At the rear of a small air cylinder we need a removable closure that also stops the piston.

Take the piston's rearmost position as zero and measure backward. The bore is 13.0 mm up to a shoulder at 2.62, then 14.0 mm. A retaining ring, 0.46 thick with an 11.8 mm inside diameter, sits in a groove starting at 3.12. The body's mounting face is at 4.47, and nothing may project past it.

The seal is an 11 × 1 mm O-ring. Pressure reaches 10.3 bar, which pushes the part backward with 137 N. A fitter must not be able to lock it in the wrong way round, and must be able to pull it out for seal changes. We build 1,500 cylinders a year, one closure in each.

Every feature is round, so this is a turned part. Aluminium 6061-T6 is ample for 137 N, and anodising protects it.

The head is 12.92 mm in diameter and 2.62 long, which puts its inner face at the piston's stop. A flange 13.92 mm across and 0.5 thick rests on the shoulder and fills the space up to the ring. The ring then carries the pressure load.

Behind it, a 9 mm hub passes through the ring and gives the fitter something to hold. It ends 0.2 mm under the mounting face. If the plug is reversed, its long head covers the ring groove, so the ring cannot be fitted.

The O-ring groove is 11.35 mm in diameter and gives about 18% squeeze. A blind M3 hole in the hub takes a screw for pulling the plug without opening a leak path.

The part in OpenSCAD (millimetres):

```openscad
// Bore plug. The piston's rear stop. Reversed, it stands on its flange and covers the ring's groove, so it goes in one way only.
//
// The plug's z runs backward from its inner face, which is the piston's rearmost position.
// BODY_L and the places ending in _X, PLUG_SHOULDER too, count from the body's front face, 39.98 ahead of that.

$fn = 96;
eps = 0.01;

M3_D = 3.0;
M3_DRILL = 2.5;
M3_MOUTH = 3.3;
FINE_EDGE = 0.2;
BODY_L = 44.45;
BORE_FLOOR = 27.2;
PLUG_BORE_D = 13.0;
RING_BORE_D = 14.0;
PLUG_SHOULDER = 42.6;
RING_X = 43.1;
JAW_TRAVEL = 5.5;  // the piston drives two gripper jaws through levers; the sizes from here to STROKE only give its stroke
JAW_STROKE = JAW_TRAVEL + 0.14;  // with the ring's end float, it makes up for the play in the linkage
PIVOT_X = 15.5;
PIVOT_Y = 5.0;
DRIVE_X = 17.7;  // the pin that drives the levers, when the jaws are closed
LONG_ARM = 7.2;
TIP_Y = 4.4;  // the lever's tip stands TIP_Y off centre when the jaws are closed
ARM_SHUT = asin((PIVOT_Y - TIP_Y) / LONG_ARM);
SWING = ARM_SHUT + asin((TIP_Y + JAW_STROKE - PIVOT_Y) / LONG_ARM);
FORK_SHUT = atan((DRIVE_X - PIVOT_X) / PIVOT_Y);
STROKE = DRIVE_X - PIVOT_X + PIVOT_Y * tan(SWING - FORK_SHUT);
PISTON_X = BORE_FLOOR + STROKE;
PISTON_L = 8.2;
PLUG_X = PISTON_X + PISTON_L;
PLUG_PLAY = 0.08;
PLUG_D = PLUG_BORE_D - PLUG_PLAY;
PLUG_FLANGE_D = RING_BORE_D - PLUG_PLAY;
PLUG_HEAD_L = PLUG_SHOULDER - PLUG_X;
PLUG_RING_Z = RING_X - PLUG_X;
PLUG_HUB_D = 9.0;
PLUG_L = BODY_L - FINE_EDGE - PLUG_X;  // a hub to grip, which stays under the rear mounting face
PLUG_GROOVE_D = 11.35;
PLUG_GROOVE_W = 1.3;
PLUG_GROOVE_Z = 1.45;
PLUG_EDGE = 0.15;
PULLER_THREAD = 2.3;  // M3, to draw the plug for repair
PULLER_DRILL = 3.1;

// A countersunk, tapped blind hole, down from the origin.
module tapped_hole(d, drill, mouth, depth, drilled) {
    translate([0, 0, -depth])
        cylinder(h = depth + eps, d = d);
    translate([0, 0, -mouth / 2])
        cylinder(h = mouth / 2 + eps, r1 = 0, r2 = mouth / 2 + eps);
    translate([0, 0, -drilled])
        cylinder(h = drilled + eps, d = drill);
}

module plug_profile() {
    difference() {
        polygon([
            [0, 0],
            [PLUG_D / 2 - PLUG_EDGE, 0],
            [PLUG_D / 2, PLUG_EDGE],
            [PLUG_D / 2, PLUG_HEAD_L],
            [PLUG_FLANGE_D / 2, PLUG_HEAD_L],
            [PLUG_FLANGE_D / 2, PLUG_RING_Z],
            [PLUG_HUB_D / 2, PLUG_RING_Z],
            [PLUG_HUB_D / 2, PLUG_L - PLUG_EDGE],
            [PLUG_HUB_D / 2 - PLUG_EDGE, PLUG_L],
            [0, PLUG_L]
        ]);
        translate([PLUG_GROOVE_D / 2, PLUG_GROOVE_Z - PLUG_GROOVE_W / 2])
            square([PLUG_D, PLUG_GROOVE_W]);
    }
}

difference() {
    rotate_extrude() plug_profile();
    translate([0, 0, PLUG_L])
        tapped_hole(M3_D, M3_DRILL, M3_MOUTH, PULLER_THREAD, PULLER_DRILL);
}
```
